Design the outer lid of an oil-filled final drive on a bulldozer. It turns with the sprocket at up to 65 rpm, among mud and stones. It closes a gear ring of 450 mm outside diameter, whose end face is the datum and has ten M12 threads on a 209 mm radius. Bolt heads inside come within 3 mm of that face. A shaft on the axis ends 0.5 mm short of it and may drift against the lid, with little force. The track's shoes reach 64 mm further out, and the lid must stay inside them. Oil is filled, checked at the height of the axis and drained here. 24 a year.

A flat disc is enough, since the bolt heads leave only 3 mm inside and the shaft needs a plain face to touch. It is cut from 20 mm S355 to the ring's 450 mm, and bedded in sealant instead of a gasket groove.

The ten M12 screws are countersunk, so stones find no heads to shear. Two M20 × 1.5 threads take the oil plugs. The plate is thick enough to hold their 12.5 mm of thread without reaching the bolts inside.

The plugs lie opposite each other on a 150 mm radius. Turn the sprocket until they are level and both are at axis height, for filling and checking. A quarter turn further, the lower one drains the oil down to its hole's lower edge, about 160 mm below the axis. The plugs stand out 5.5 mm, well within the shoes.

CAD program (OpenSCAD, mm):

```openscad
// Hub cover.
// It is bedded on the gear ring in anaerobic sealant; the oil stands to the plugs when these are level.

$fn = 96;

CLEAR_M12 = 13.5;  // ISO 273, medium
RING_D = 450;
RING_BOLT_R = 209;
COVER_BOLTS = 10;
HUB_COVER_T = 20;

OIL_PLUG_D = 20;
OIL_PLUG_R = 150;
OIL_PLUG_ANGLES = [108, 288];

eps = 0.01;

module polar(r, angle) {
    rotate([0, 0, angle]) translate([r, 0, 0]) children();
}

module circle_of(r, count, start = 0) {
    for (k = [0 : count - 1])
        polar(r, start + 360 * k / count) children();
}

// Clearance hole down from z = 0, countersunk for ISO 10642.
module sunk(m, clear, depth) {
    sink_r = 1.12 * m;
    sink_h = sink_r - clear / 2;  // 90 degree countersink

    translate([0, 0, -depth - eps])
        cylinder(d = clear, h = depth + 2 * eps);
    translate([0, 0, -sink_h])
        cylinder(r1 = clear / 2, r2 = sink_r + eps, h = sink_h + eps);
}

module hub_cover() {
    difference() {
        cylinder(d = RING_D, h = HUB_COVER_T, $fn = 360);

        for (angle = OIL_PLUG_ANGLES)
            polar(OIL_PLUG_R, angle)
                translate([0, 0, -eps])
                    cylinder(d = OIL_PLUG_D, h = HUB_COVER_T + 2 * eps);

        translate([0, 0, HUB_COVER_T])
            circle_of(RING_BOLT_R, COVER_BOLTS)
                sunk(12, CLEAR_M12, HUB_COVER_T);
    }
}

hub_cover();
```
